A reception robot charges itself by driving against a dock with sprung contacts, and this piece is what each of them touches. It carries 5 A at up to 29 V, and is pressed with up to 85 N when the robot drives in hard. The dock needs a face at least 55 mm wide and 3 mm high. Taking that face as datum, the piece passes through a slot of 65 x 5 mm in the cover's wall and lies flat on a plastic carrier, which ends 24.6 mm behind the face. Two M3 threaded inserts in the carrier lie 16 mm behind the face, 22 mm to each side of the middle. The lead arrives from behind. The contact is wiped at every docking, indoors, and 300 are needed a year.

The touching face can simply be the edge of a thick plate, so no bend is needed. The plate is laser cut from 4 mm brass, tumbled to take off the burr, and plated with 5 µm of nickel and a thin coat of black nickel against tarnish.

It is 63 mm wide. With corners of 2 mm, 59 mm of straight edge remains for the dock's 55. The 4 mm thickness covers the 3 mm asked for after tumbling, and passes the slot with 0.5 mm above and below. A section of 63 x 4 mm is far more than 5 A needs; the dock sets the size, not the current.

The plate is 22 mm deep, so it ends on the carrier and leaves 6 mm behind the screw centres. Two holes of 3.4 mm take the M3 screws. They lie 44 mm apart, so a push near one end cannot turn the plate.

The part in build123d (millimetres):

```python
"""Charging contact."""

from build123d import *

CLEAR = {3: 3.4, 4: 4.5, 5: 5.5, 6: 6.6, 8: 9}  # clearance holes
CONTACT = (63, 22, 4)
CONTACT_HOLES = [(-22, 16), (22, 16)]
CUT = Mode.SUBTRACT


def holes(spots, d, mode=CUT):
    """Round holes in the sketch."""
    with Locations(*spots):
        Circle(d / 2, mode=mode)


w, deep, t = CONTACT
with BuildPart() as contact:
    with BuildSketch():
        with Locations((0, deep / 2)):
            RectangleRounded(w, deep, 2)
        holes(CONTACT_HOLES, CLEAR[3])
    extrude(amount=t / 2, both=True)

result = contact.part
```
